This part closes off the unfed end of three live bars in a wall-mounted panelboard, so that nothing pushed through the cabinet's vents reaches them, and it also supports and earths one end of the front cover, about 35 N of weight. The mounting pan has four M6 tapped holes at x = ±105 and ±315 mm; from that line, y toward the bars, the bars end at y = 42.25 between 25 and 95 mm above the pan and need 25.4 mm of air, and the cover's two M6 screws come in from the front at x = ±322, y = 24, onto seats 184.3 mm above the pan. Washers 23 mm across at (±360, -17) and 20 mm lifting holes at (±280, -20) must stay clear; the air is dry, and 2,000 are made a year.

One bent sheet can be wall, foot and cover seat at once. I use 1.9 mm galvanised steel, laser-cut and bent twice. Its zinc needs no paint, so the bare faces carry the earth from cover to pan.

The section is a Z. The foot points away from the bars, so a driver reaches its four screws straight from the front without meeting the top flange. The top flange points toward the bars because the cover's screws lie on that side. It holds two clinch nuts, since 1.9 mm of sheet is too thin for a good M6 thread.

The wall's face stands at y = 13.5, which leaves 42.25 - 13.5 = 28.75 mm of air to the bar ends. The foot stops 0.5 mm short of the lifting holes. At 690 mm wide, the part passes between the washers with 3.5 mm to spare at each end.

The part in OpenSCAD (millimetres):

```openscad
// End barrier. Closes the unfed end of the stack, over an inch from the bars, and carries the dead front.
// Here y = 0 is the wall's face toward the bars, so the line of the pan's tapped holes lies at y = -13.5; z = 0 is the pan's face.

$fn = 96;
eps = 0.01;

GA16 = 1.52;
GA14 = 1.9;
GA12 = 2.66;
M6_CLEAR = 7;
CLINCH_M6_HOLE = 8.7;
DEAD_Z = 208;
DEAD_SEAT = DEAD_Z - GA16;
NEAR_SCREW_Y = -424;
DIMPLE_H = GA16;
STEP_Z = DEAD_SEAT - DIMPLE_H;
NEAR_SCREW_X = [-387, 257];
PAN_X = -65;
PAN_Z = 18;
PAN_TOP = PAN_Z + GA12;
BRACKET_H = STEP_Z - PAN_TOP;
TOP_FLANGE = 25;
END_BARRIER_Y = -434.5;
END_BARRIER_W = 690;
END_BARRIER_FOOT = 23;
END_BARRIER_SCREW_Y = -13.5;
END_BARRIER_SCREWS = [for (x = spaced(4, pitch = 210)) [x, END_BARRIER_SCREW_Y]];
NEAR_SCREWS = [for (x = NEAR_SCREW_X) [x, NEAR_SCREW_Y]];

// Evenly spaced places about a middle.
function spaced(count, pitch, middle = 0) =
    [for (i = [0 : count - 1]) middle + pitch * (i - (count - 1) / 2)];

// Points along an arc, from one angle to another.
function arc(center, r, from, to, steps = $fn / 4) =
    [for (i = [0 : steps]) let (a = from + (to - from) * i / steps)
        center + r * [cos(a), sin(a)]];

// The bent sheet seen along x: foot, web and top flange.
module profile(t, radius) {
    foot_bend = [-t - radius, t + radius];
    top_bend = [radius, BRACKET_H - t - radius];
    polygon(concat(
        [[-END_BARRIER_FOOT, 0]],
        arc(foot_bend, radius + t, -90, 0),
        arc(top_bend, radius, 180, 90),
        [[TOP_FLANGE - t, BRACKET_H - t], [TOP_FLANGE - t, BRACKET_H]],
        arc(top_bend, radius + t, 90, 180),
        arc(foot_bend, radius, 0, -90),
        [[-END_BARRIER_FOOT, t]]
    ));
}

// Round cutters along z.
module holes(start, end, points, d) {
    for (p = points)
        translate([p[0], p[1], start - eps])
            cylinder(d = d, h = end - start + 2 * eps);
}

difference() {
    rotate([90, 0, 90])
        linear_extrude(END_BARRIER_W, center = true)
            profile(GA14, GA14);
    holes(0, GA14, END_BARRIER_SCREWS, M6_CLEAR);
    holes(BRACKET_H - GA14, BRACKET_H,
        [for (p = NEAR_SCREWS) [p[0] - PAN_X, p[1] - END_BARRIER_Y]], CLINCH_M6_HOLE);
}
```
